Each side of a roller conveyor is a steel member that is open at the top and toward the rollers; drive chains run inside the left one. Close both so that no finger gets in. A member is 50 mm wide and 100 mm high. The rollers' necks, 42 mm in diameter, enter through the open side 50 mm below the top, 209.5 mm apart. The chain reaches 36.4 mm from the neck's axis, and its wheels start 2 mm behind the plane of the open side. A fixed strip already closes the lowest 25 mm. Small tapped M5 lugs lie flush with the top, 630 mm apart and 27.5 mm from the open side. The rollers are in place when the guard goes on, and fitters remove it for chain work. Each guard covers five rollers; 240 a year.

An angle of thin sheet closes both open sides at once: 50 mm across the top and 49 mm down the roller side. It is 1.5 mm DC01, laser-cut, bent and powder-coated.

Five notches, open at the bottom, let it drop over the necks from above. Each is a half-round 46 mm wide, so 2 mm stays free round the upper half of a 42 mm neck. The lower half is asked of the fixed strip's designer: the strip rises from 25 to 50 mm, the height of the necks' axis, with half-round seats 46 mm wide into which the necks drop. The guard's lower edge ends 1 mm above that strip, and only 2 mm stays free all round each neck.

A 25 mm strip under a 74 mm roller side would come within 4 mm of the necks, but only straight below them. Each notch's two lower corners would let a 10.7 mm rod through, and the chain wheels start 2 mm behind, so a fingertip would get in. Guard and raised strip go together: above a 25 mm strip this guard would leave a gap of 26 mm, so it must not be fitted there.

The sheet lies outside the member's open planes, so the chain wheels keep their 2 mm at the side and the chain has 13.6 mm above it.

The length is 1,046.5 mm, five pitches less 1 mm for the joint to the next guard. Two 5.5 mm holes meet the lugs. The notches are symmetrical, so the same part turned round fits the other side. The long free edge on top is broken by 0.4 mm.

CAD program (CadQuery, mm):

```python
"""Chain guard."""

import cadquery as cq

CLEAR = {4: 4.5, 5: 5.5, 6: 6.6, 8: 9, 10: 11, 12: 13.5, 16: 18, 20: 22}
SHEET, SHEET_R = 1.5, 2
EDGE_BREAK = 0.4  # on cut edges that a hand or a cable meets
SIDE = (50, 100, 5)
SIDE_TOP = 850
ROLLERS = 15
ROLLER_PITCH = 209.5
ROLLER_Z = 800
CONVEYOR_L = ROLLERS * ROLLER_PITCH
SIDE_Z = SIDE_TOP - SIDE[1]
GUARDS = 3
GUARD_NOTCH = 46
GUARD_SCREWS = 630
LUG = (35, 30, 5)
FINGER_STRIP = (3, 50)  # up to the necks' axis; its half-round seats close the notches from below

w, h, t = SIDE
bottom = FINGER_STRIP[1] + 1 - h

part = (
    cq.Workplane("XZ")
    .polyline([(0, bottom), (0, 0), (w, 0), (w, SHEET), (-SHEET, SHEET), (-SHEET, bottom)])
    .close()
    .extrude(CONVEYOR_L / GUARDS / 2 - 0.5, both=True)
    .edges(cq.selectors.NearestToPointSelector((0, 0, 0)))
    .fillet(SHEET_R)
    .edges(cq.selectors.NearestToPointSelector((-SHEET, 0, SHEET)))
    .fillet(SHEET_R + SHEET)
    .edges("|Y and >X")
    .chamfer(EDGE_BREAK)
)

part = (
    part.copyWorkplane(cq.Workplane("YZ", origin=(0, 0, -h)))
    .rarray(ROLLER_PITCH, 1, ROLLERS // GUARDS, 1)
    .slot2D(2 * (ROLLER_Z - SIDE_Z) + GUARD_NOTCH, GUARD_NOTCH, 90)
    .cutBlind(-SHEET)
)

part = (
    part.copyWorkplane(cq.Workplane("XY", origin=(w - t - LUG[0] / 2, 0, SHEET)))
    .rarray(1, GUARD_SCREWS, 1, 2)
    .hole(CLEAR[5], SHEET)
)

result = part
```
